Clamping piece for the top of a carbon propeller hub. Screws alone would dig into the laminate, so this part goes under their heads.

From the hub's top face:
- Hub: 32 mm in diameter, flat, with four 3.2 mm holes on a 20 mm circle.
- A 5.95 mm centring spigot comes up through the hub and ends 5 mm above it.
- The screws are M3 button heads, 5.7 mm across and 14 long. They pass through 5 mm of hub and need at least 6 mm of thread below it.

In flight the propeller pulls up against your part with 88 N, on top of the screws' clamping force. It spins at up to 3,700 rpm and must not put the propeller out of balance. Expect 80 a year, used outdoors.

The screws leave 14 - 5 - 6 = 3 mm at most for this plate. I take 2 mm, which gives 7 mm of thread.

It is a plain turned disc of 7075, 26 mm in diameter. A 6 mm bore fits over the spigot and keeps the disc central, so it adds no imbalance. Four 3.4 mm holes match the hub's circle, and the upper edge has a 0.5 mm chamfer.

Four button heads alone would press on about 70 mm² of laminate. Through 2 mm of plate each head's force spreads at 45° at best, to a circle 9.7 mm across. Less the holes and what falls outside the disc, the four circles cover about 213 mm², three times as much. The 88 N of lift then adds only about 0.4 MPa to the clamping pressure. The hard alloy resists the heads' bite when the propeller is changed often. Turning and drilling need no tooling.

Bare 7075 corrodes where it touches carbon laminate in the wet, so I have the disc anodised all over after drilling, about 10 µm thick, and sealed. That narrows the bore by about 0.01 mm and leaves 0.04 mm of play on the spigot.

The part in CadQuery (millimetres):

```python
"""Prop plate."""

import cadquery as cq

M3_CLEAR = 3.4
LEAD_IN = 0.5
PROP_PCD = 20
SPIGOT_D = 6  # bore before anodising, which narrows it by 0.01
CAP_D, CAP_T = 26, 2

plate = (
    cq.Workplane("XY")
    .circle(CAP_D / 2)
    .extrude(CAP_T)
    .faces(">Z")
    .edges()
    .chamfer(LEAD_IN)
    .faces(">Z")
    .workplane(origin=(0, 0, CAP_T))
    .hole(SPIGOT_D)
    .polarArray(PROP_PCD / 2, 0, 360, 4)
    .hole(M3_CLEAR)
)

result = plate
```
